- Closes the rear of a 50 mm air cylinder, lets the air in and stops the returning piston.
- Datum: the cylinder's flat end face, 56 mm square.
- Inside the cylinder: a 52.6 mm smooth mouth 4 mm deep, then an M52 x 1 thread to 11.5 mm, with a 51 mm core. The core runs on plain to 12.5 mm, then tapers to the 50 mm bore at 14.5 mm.
- The piston must stop with its rear face 12 mm inside the datum. A 28 mm boss on it then reaches 4.5 mm outside the datum.
- Air comes through an R1/8 push-in fitting with a 13.8 mm round body, from the rear or from the side. The unused port takes an R1/8 plug.
- Pressure 6 bar, 5 to 60 °C.
- It is tightened by hand tool at a bench, and must not stand out beyond the 56 mm square or more than 25 mm to the rear.
- Quantity: 1,500 a year.

Nearly every surface is round, so the cap is turned from 6061-T6 bar; ports and rear holes follow on the mill, then black anodising. Pressure over the 52.6 mm seal pushes with 0.6 x 2,173 = 1,300 N, light work for an M52 thread.

A plain 50.7 mm pilot, 2 mm long, enters the thread's core first and starts the fine thread square. The O-ring groove lies behind the thread, backed by a 1 mm land, and the 55 mm flange seats on the body.

The spigot is 12 mm long, so its end is the piston's stop. A 44 mm recess and a 30 mm chamber clear the boss and join both ports.

The rear port lies in a 7 mm deep well, which sinks part of the fitting and saves length. Two M6 holes, 38 mm apart, take a face spanner or mounting screws. At 40 mm, only 1 mm of metal would remain outside the thread.

CAD program (build123d, mm):

```python
"""Rear cap. z = 0 is the face that seats on the body; the side port lies on +x."""

from math import radians, tan
from build123d import *

THREAD_D = 52
MOUTH_D = 52.6
LEAD = 0.5  # lead-in chamfers
HOLE_LEAD = 0.3
DRILL_POINT = 140
CAP_L, CAP_D = 21, 48
FLANGE_D, FLANGE_L, FLANGE_TAPER, FLANGE_BLEND = 55, 3, 5, 5
SPIGOT_L = 12
PILOT_D, PILOT_L = 50.7, 2  # enters the thread's core first, so that the fine thread starts square
CAP_GROOVE_D = 50.3
CAP_GROOVE_W = 2.15
LAND_D, LAND_L = MOUTH_D - 0.1, 1  # backs the O-ring
RECESS_D, RECESS_DEPTH = 44, 14
CHAMBER_D = 30  # joins both ports
WELL_D, WELL_DEPTH = 16, 7  # takes the fitting's foot
PORT_D = 9.728
PORT_DRILL = 8.6
PORT_L = 6.5
SIDE_PORT_Z = 10.5
SIDE_PORT_L = 10.5
SIDE_PORT_DRILLED = 12.5
SPOT_D, SPOT_DEPTH = 12, 0.5  # starts the drill
REAR_D, REAR_PITCH, REAR_SPAN, REAR_DEPTH, REAR_DRILLED = 6, 1, 38, 12, 14.5  # for mounting and a face spanner
WELL_Z = CAP_L - WELL_DEPTH
CAP_THREAD_Z = -LAND_L - CAP_GROOVE_W
UP = (Align.CENTER, Align.CENTER, Align.MIN)


def turned(points):
    """A solid of revolution about z, from (radius, z) points."""
    with BuildPart() as solid:
        with BuildSketch(Plane.XZ):
            with BuildLine():
                Polyline(points, close=True)
            make_face()
        revolve(axis=Axis.Z)
    return solid.part


def corner_at(sketch, point):
    return sketch.vertices().sort_by_distance((*point, 0))[0]


def tapped_hole(d, drill, depth, drilled):
    """What countersink, tap and drill take away below z = 0."""
    point = drill / 2 / tan(radians(DRILL_POINT / 2))
    return turned([(0, 0), (d / 2 + HOLE_LEAD, 0), (d / 2, -HOLE_LEAD), (d / 2, -depth), (drill / 2, -depth), (drill / 2, -drilled), (0, -drilled - point)])


def cap_pilot():
    """The spigot's end as (radius, z), up to the first full thread."""
    step = PILOT_L - SPIGOT_L
    return [(PILOT_D / 2 - LEAD, -SPIGOT_L), (PILOT_D / 2, LEAD - SPIGOT_L), (PILOT_D / 2, step), (THREAD_D / 2, step + (THREAD_D - PILOT_D) / 2)]


floor = RECESS_DEPTH - SPIGOT_L
with BuildPart() as cap:
    with BuildSketch(Plane.XZ) as section:
        Polygon((RECESS_D / 2 + LEAD, -SPIGOT_L), *cap_pilot(),
                (THREAD_D / 2, CAP_THREAD_Z), (CAP_GROOVE_D / 2, CAP_THREAD_Z), (CAP_GROOVE_D / 2, -LAND_L), (LAND_D / 2, -LAND_L), (LAND_D / 2, 0),
                (FLANGE_D / 2, 0), (FLANGE_D / 2, FLANGE_L), (CAP_D / 2, FLANGE_L + FLANGE_TAPER), (CAP_D / 2, CAP_L - LEAD), (CAP_D / 2 - LEAD, CAP_L),
                (WELL_D / 2 + LEAD, CAP_L), (WELL_D / 2, CAP_L - LEAD), (WELL_D / 2, WELL_Z),
                (PORT_D / 2 + HOLE_LEAD, WELL_Z), (PORT_D / 2, WELL_Z - HOLE_LEAD), (PORT_D / 2, WELL_Z - PORT_L), (CHAMBER_D / 2, WELL_Z - PORT_L),
                (CHAMBER_D / 2, floor), (RECESS_D / 2, floor), (RECESS_D / 2, LEAD - SPIGOT_L), align=None)
        fillet(corner_at(section, (CAP_D / 2, FLANGE_L + FLANGE_TAPER)), FLANGE_BLEND)
    revolve(axis=Axis.Z)
    with Locations(Location((CAP_D / 2 - SPOT_DEPTH, 0, SIDE_PORT_Z), (0, 90, 0))):
        Cylinder(SPOT_D / 2, FLANGE_D - CAP_D, align=UP, mode=Mode.SUBTRACT)
        add(tapped_hole(PORT_D, PORT_DRILL, SIDE_PORT_L, SIDE_PORT_DRILLED), mode=Mode.SUBTRACT)
    with Locations((0, REAR_SPAN / 2, CAP_L), (0, -REAR_SPAN / 2, CAP_L)):
        add(tapped_hole(REAR_D, REAR_D - REAR_PITCH, REAR_DEPTH, REAR_DRILLED), mode=Mode.SUBTRACT)

result = cap.part
```
